- Keeps a greased worm wheel apart from the electric leads that run round it in the same housing.
- Datum: output axis and the wheel's middle plane; z away from the cover; angles from the direction of the worm's nose, with the worm at 270°.
- Housing: 42 mm bore with a stop at z 7; beyond it the chamber is 40.4 mm across, narrowing to 40.3 mm at z 10. Cover: its end comes to z −16.
- A post outside the bore, between about 40° and 53°, can serve as a key.
- Wheel: 38.5 mm across, 7 mm wide, put in from the cover's side. Hub flanges reach z 5.2.
- Bearing sleeve: about 23.1 mm across, passing through at z 7.
- Worm: 11.6 mm across, axis 23.5 mm from the output. Its bearing's round room, radius 10.3 mm about that axis, opens into the chamber beyond the stop.
- Greased, indoors; 30,000 a year.

Only 1.7 mm lies between wheel and bore, so the barrier has to be a thin cup. Glass-filled nylon, moulded with a 1 mm wall, stays stiff and insulates. It leaves more than 0.4 mm to the wheel.

The cup stands between the housing's stop and the cover with 0.1 mm of play, so it needs no fastening. Its 1.2 mm floor ends in a 23.3 mm hole that closes round the bearing sleeve.

The worm has to reach the teeth through a window of 24 × 11 mm, formed by a slide. The window widens outward by 1° a side, so the slide draws free; if it narrowed by as much, the slide would catch by 0.02 mm in the wall. The worm's crest cuts the cup's outside over about 22 mm, so the window clears it at both ends. Two lugs at 36° and 57° straddle the post and keep the window at the worm.

The bearing's room reaches z 10.3, past the floor. An apron 3 mm high over 80° covers that opening, to z 10. The wall leans 0.6° for release.

The model, in CadQuery:

```python
"""Wheel guard. A cup that shuts wheel and grease off from the leads. It stands between the chamber's shoulder and the cover's pilot,
two lugs keep its window at the worm, and an apron closes the worm's room."""

from math import cos, radians, sin, tan
import cadquery as cq

EDGE_BREAK = 0.3
DRAFT = 1  # degrees a side by which the window widens outward, for its slide
CHAMBER_D, CHAMBER_Y, FLOOR_Y = 42, -7, 16
MODULE = 0.8
WORM_PITCH_D = 10
WORM_D = WORM_PITCH_D + 2 * MODULE
GUARD_T, GUARD_FLOOR_T, GUARD_DRAFT, GUARD_PLAY, GUARD_WINDOW = 1, 1.2, 0.6, 0.1, 24
GUARD_LUGS, GUARD_LUGS_AT, GUARD_LUG_L = (36, 57), 21.5, 3
APRON_R, APRON_L, APRON_ARC = 20.1, 3, 80
CUP_BOSS_R = 11.3
LUG_R = 1.3


def polar(radius, angle):
    return radius * cos(radians(angle)), radius * sin(radians(angle))


def guard_radius(z):
    """The wheel guard's outside; z runs from the wheel's middle plane away from the cover."""
    return CHAMBER_D / 2 - GUARD_PLAY - (z + FLOOR_Y) * tan(radians(GUARD_DRAFT))


def guard_room():
    rim, floor = GUARD_PLAY - FLOOR_Y, -CHAMBER_Y - GUARD_FLOOR_T
    room = cq.Solid.makeCone(
        guard_radius(rim) - GUARD_T, guard_radius(floor) - GUARD_T, floor - rim, cq.Vector(0, 0, rim)
    )
    return cq.Workplane(obj=room)


def guard_window():
    profile = cq.Sketch().rect(GUARD_WINDOW, WORM_D - 0.6).vertices().fillet(2)
    return (
        cq.Workplane("XZ")
        .workplane(offset=CHAMBER_D / 3)
        .placeSketch(profile)
        .extrude(CHAMBER_D, taper=-DRAFT)
    )


rim, back, bore = GUARD_PLAY - FLOOR_Y, -CHAMBER_Y, CUP_BOSS_R + 0.35
body = [(bore, rim), (guard_radius(rim), rim), (guard_radius(back), back), (bore + EDGE_BREAK, back), (bore, back - EDGE_BREAK)]
apron = [(APRON_R - GUARD_T - 0.1, back), (APRON_R, back), (APRON_R - 0.1, back + APRON_L), (APRON_R - GUARD_T, back + APRON_L)]

guard = (
    cq.Workplane("XZ")
    .polyline(body)
    .close()
    .revolve(360, (0, 0, 0), (0, 1, 0))
    .faces(">Z")
    .edges(cq.selectors.RadiusNthSelector(-1))
    .fillet(0.2)
)
guard = guard.union(
    cq.Workplane("XZ")
    .polyline(apron)
    .close()
    .revolve(APRON_ARC, (0, 0, 0), (0, 1, 0))
    .rotate((0, 0, 0), (0, 0, 1), 270 - APRON_ARC / 2)
)
for angle in GUARD_LUGS:
    lug = cq.Solid.makeCone(LUG_R, LUG_R - 0.1, GUARD_LUG_L, cq.Vector(*polar(GUARD_LUGS_AT, angle), rim))
    guard = guard.union(cq.Workplane(obj=lug))

result = guard.cut(guard_room()).cut(guard_window())
```
